One turn of an indexing table's camshaft makes one step, and for 30° of that turn the table rests. A proximity switch reports the rest, and I need the part on the shaft's free end that it senses.

Measure from the end face of the shaft's bearing cartridge. The shaft is Ø30 h6 and ends 29 mm out; a Ø35 shoulder ends at 7 mm. The switch is a flush inductive M12 with a 2 mm range on steel. It stands under the shaft, 17 mm out, and looks up from 32 mm below the axis. A guard, fitted later, leaves 40 mm round the axis and 36 mm outward.

The rest's angle on the shaft is only found at assembly, so the part must be set there. The shaft runs at 60 rpm and may stop in each rest; nothing else loads the part. It works indoors, two shifts a day. We need 60 a year.

The switch should see metal for 30° of each turn and nothing for the other 330°. So this is a round hub with one 30° lobe, milled from C45 flat bar. Steel matters: aluminium would cut the switch's 2 mm range to roughly 0.8 mm, less than the gap I want.

The lobe's radius of 31 mm leaves 1 mm to the switch, half its range. The Ø48 hub stays 8 mm away, four times the range. The lobe's sides are radial at the tip, so it keeps its full 30° there. The corners at its foot have a 5.5 mm radius, which a 10 mm cutter can follow.

At 18 mm wide and centred on the switch, the cam covers the 12 mm face with 3 mm to spare each side, and still clears the shaft's shoulder by 1 mm.

The bore is 30.02 mm and has no keyway, so the cam turns freely to its setting. One M6 set screw then holds it. Its thread has 9 mm of hub wall and lies opposite the lobe, so it faces up when the lobe is at the switch.

The model, in FreeCAD:

```python
"""Cycle cam. The lobe, toward -x, covers the switch through the dwell.
z runs along the shaft; z = 0 is the cam's middle, 17 mm out from the cartridge's end face."""

import math
import FreeCAD as App
import Part
from FreeCAD import Vector

MOTION = 330
SHAFT_END_D = 30
CYCLE_HUB_D, CYCLE_BORE, CYCLE_W = 48, SHAFT_END_D + 0.02, 18
CYCLE_LOBE_R, CYCLE_BLEND = 31, 5.5


def polar(radius, angle):
    return Vector(radius * math.cos(math.radians(angle)), radius * math.sin(math.radians(angle)), 0)


def across(p):
    """The point on the other side of the x axis."""
    return Vector(p.x, -p.y, p.z)


dwell = 360 - MOTION
flank = 180 - dwell / 2

# The blend touches the hub and the lobe's flank
blend_r = CYCLE_HUB_D / 2 + CYCLE_BLEND
blend_angle = flank - math.degrees(math.asin(CYCLE_BLEND / blend_r))
on_hub = polar(CYCLE_HUB_D / 2, blend_angle)
on_flank = polar(math.sqrt(blend_r**2 - CYCLE_BLEND**2), flank)
blend_mid = polar(blend_r, blend_angle) + polar(CYCLE_BLEND, (flank + 90 + blend_angle + 180) / 2)
tip = polar(CYCLE_LOBE_R, flank)

outline = Part.Wire([
    Part.Arc(across(on_hub), Vector(CYCLE_HUB_D / 2, 0, 0), on_hub).toShape(),
    Part.Arc(on_hub, blend_mid, on_flank).toShape(),
    Part.LineSegment(on_flank, tip).toShape(),
    Part.Arc(tip, Vector(-CYCLE_LOBE_R, 0, 0), across(tip)).toShape(),
    Part.LineSegment(across(tip), across(on_flank)).toShape(),
    Part.Arc(across(on_flank), across(blend_mid), across(on_hub)).toShape(),
])
cam = Part.Face(outline).extrude(Vector(0, 0, CYCLE_W))
cam.translate(Vector(0, 0, -CYCLE_W / 2))
cam = cam.cut(Part.makeCylinder(CYCLE_BORE / 2, CYCLE_W + 2, Vector(0, 0, -CYCLE_W / 2 - 1)))
cam = cam.cut(Part.makeCylinder(6 / 2, CYCLE_LOBE_R, Vector(0, 0, 0), Vector(1, 0, 0)))  # M6

result = cam
Part.show(result)
```
